A roll of stretch film is dropped from above over a holder that turns with it on a fixed, upright steel spindle, 25 mm thick. This piece centres the upper part of the roll's card core, which has a 76 mm bore; it sits on the top end of a 42 mm aluminium tube, machined to 40 mm over its last 26 mm, that turns with it, and a hardened washer, 25.5 mm inside and 50 mm outside, presses on its top with 180 N to brake the roll. The film pulls sideways with up to 50 N, rolls are changed several times a shift without tools, and 300 pieces are needed a year.

The piece slides on the spindle and under the washer while the roll turns, and nobody will grease it next to film. Acetal runs dry on steel, so it is turned from acetal rod.

The outside is 75.6 mm, 0.4 mm less than the core, so a roll drops on and still runs true. The top edge has a 10 mm chamfer that leads the core in. The top face is still 55.6 mm across, enough for the whole 50 mm washer. The 180 N spread over it is only about 0.12 MPa.

From below, a bore 25 mm deep takes the tube. At 39.92 mm it is 0.08 mm tight, so the piece holds without screws and turns with the tube. Above that the bore narrows to 25.4 mm and runs on the spindle over the other 25 mm. The step between the bores rests on the tube's end and passes the washer's force down.

The part in OpenSCAD (millimetres):

```openscad
// Upper core seat.

$fn = 96;

CORE = [76, 90];

SEAT_H = 50;
SEAT_DEPTH = 25;
SEAT_TUBE = [40, 2];

module upper_core_seat() {
    tube_r = (SEAT_TUBE[0] - 0.08) / 2;
    core_r = (CORE[0] - 0.4) / 2;
    bore_r = 25.4 / 2;

    rotate_extrude()
        polygon([
            [tube_r, 0.5],
            [tube_r + 0.5, 0],
            [core_r - 1, 0],
            [core_r, 1],
            [core_r, SEAT_H - 10],
            [core_r - 10, SEAT_H],
            [bore_r + 0.5, SEAT_H],
            [bore_r, SEAT_H - 0.5],
            [bore_r, SEAT_DEPTH],
            [tube_r, SEAT_DEPTH]
        ]);
}

upper_core_seat();
```
